Four springs under this lid press a plate on a wet gel stack, each pushing up with 10 N at z 32, x = ±38, y = ±32; inside them run 6.4 mm posts whose 9 mm washers travel up from z 34.5. Heights count from under the middle of its tray, which is about 145 x 187 mm inside with its rim at z 41.2 and a higher front wall before y = -93.8. A 58 mm knob turns on the centre line from z 30.4 up, lock pegs 12 x 4 mm leave through the sides at y = ±42 with tops at z 30.1, and a plate, 143.6 x 122 mm, closes the underside at z 26 with 2.9 mm screws at (±62, ±55) and (±19, ±27). Nothing may rise above z 45; buffer, ethanol, 3,000 a year.

This part is mostly seats for other parts, which suits moulding: PBT with 30% glass, stabilised against hydrolysis.

A 2.5 mm top, 151 x 190 mm, covers the tray's rim and stops short of the high front wall, so it goes on one way round. Below it a skirt of 144 x 180 mm drops into the tray. Four ramped pads at its ends centre it lengthwise.

Each spring pushes under a well with a 2.5 mm floor. The well is 10.5 mm wide for the 9 mm washer, and its 7.3 mm hole guides the post. The wells are open above, so the screws can rise with a thick stack.

A collar with a 59 mm bore surrounds the knob without touching it. The skirt is notched 12.5 mm wide for each peg, with ribs above to keep the pegs level. Eight cored bosses take the plate's screws, which carry the springs' 40 N.

CAD program (CadQuery, mm):

```python
"""Lid."""

from math import radians, tan
import cadquery as cq

WALL = 3
DRAFT = 1
LEAST_DRAFT = 0.6
PILOT_3 = 2.4
SKIN = 2.5
TRAY_W = 151
TRAY_L = 193
TOP_Z = 44
LID_W = 144
LID_L = 180
LOCK_Z = 26
WELL_Z = 32
POSTS = [(x, y) for x in (-38, 38) for y in (-32, 32)]  # over the stack, so that the plate pressed on it stays flat
LOCK_SCREWS = [(i * x, j * y) for x, y in ((62, 55), (19, 27)) for i in (-1, 1) for j in (-1, 1)]
RACK_Z = 26.1
RACK_T = 4
PEG_Y = 42
PEG_W = 12
COLLAR_D = 59
KNOB_Z = 30.4


def prism(width, length, z0, z1, radius=0, draft=DRAFT):
    """A drafted block, width x length at z0, that narrows toward z1."""
    profile = cq.Sketch().rect(width, length)
    if radius:
        profile = profile.vertices().fillet(radius).reset()
    plane = cq.Plane(origin=(0, 0, z0), xDir=(1, 0, 0), normal=(0, 0, z1 - z0))
    return cq.Workplane(plane).placeSketch(profile).extrude(abs(z1 - z0), taper=draft)


def peg(d, z0, z1, draft=DRAFT):
    """A drafted boss or core pin that stands on z0 and is d across at its tip, z1."""
    h, base, up = abs(z1 - z0), cq.Vector(0, 0, z0), cq.Vector(0, 0, z1 - z0)
    if draft:
        solid = cq.Solid.makeCone(d / 2 + h * tan(radians(draft)), d / 2, h, base, up)
    else:
        solid = cq.Solid.makeCylinder(d / 2, h, base, up)
    return cq.Workplane(obj=solid)


def bore(d, mouth, end):
    """A cored hole that narrows from its mouth, d across at half its depth."""
    return peg(d - abs(end - mouth) * tan(radians(LEAST_DRAFT)), mouth, end, LEAST_DRAFT)


def centring_pad():
    """It rises from the lid's skirt in a ramp of 20 degrees."""
    under, root, tip = TOP_Z - SKIN, LID_L / 2 - 1, TRAY_L / 2 - WALL
    return (
        cq.Workplane("YZ")
        .polyline([(root, LOCK_Z), (root + 0.7, LOCK_Z), (tip - 0.1, LOCK_Z + 10), (tip, under), (root, under)])
        .close()
        .extrude(1, both=True)
        .intersect(prism(2, TRAY_L, under, LOCK_Z, draft=LEAST_DRAFT))
    )


under = TOP_Z - SKIN
lid = (
    prism(LID_W, LID_L, under, LOCK_Z, 5, LEAST_DRAFT)
    .cut(prism(LID_W - 3.7, LID_L - 3.7, LOCK_Z, under, 3, LEAST_DRAFT))
    .union(prism(TRAY_W, TRAY_L - 3, under, TOP_Z, 5, 0).translate((0, 1.5, 0)))
)

for x in (-38, 38):
    for angle in (0, 180):
        lid = lid.union(centring_pad().rotate((0, 0, 0), (0, 0, 1), angle).translate((x, 0, 0)))

for y in (-PEG_Y, PEG_Y):  # ribs over the pegs
    lid = lid.union(prism(LID_W - 2, 1.6, under, RACK_Z + RACK_T + 0.2, draft=LEAST_DRAFT).translate((0, y, 0)))
    lid = lid.cut(
        cq.Workplane("XY", origin=(0, y, LOCK_Z))
        .box(LID_W, PEG_W + 0.5, RACK_Z + RACK_T + 0.2 - LOCK_Z, centered=(True, True, False))
    )

rib_y = (PEG_Y + LID_L / 2 - 1) / 2
for y in (-rib_y, rib_y):
    lid = lid.union(
        prism(1.6, LID_L / 2 - PEG_Y - 1, under, RACK_Z + RACK_T + 1, draft=LEAST_DRAFT).translate((0, y, 0))
    )

lid = lid.union(peg(COLLAR_D + 3.8, under, KNOB_Z))  # the knob's collar
lid = lid.cut(peg(COLLAR_D, KNOB_Z, TOP_Z, LEAST_DRAFT))

for x, y in POSTS:  # wells in which the posts' screws and washers travel
    lid = (
        lid.union(peg(14.5, under, WELL_Z).translate((x, y, 0)))
        .cut(peg(10.5, TOP_Z, WELL_Z + SKIN).translate((x, y, 0)))
        .cut(peg(7.3, WELL_Z, WELL_Z + SKIN, 0).translate((x, y, 0)))
    )

for x, y in LOCK_SCREWS:
    lid = (
        lid.union(peg(6, under, LOCK_Z, LEAST_DRAFT).translate((x, y, 0)))
        .cut(bore(PILOT_3 - 0.1, LOCK_Z, under).translate((x, y, 0)))
    )

result = lid
```
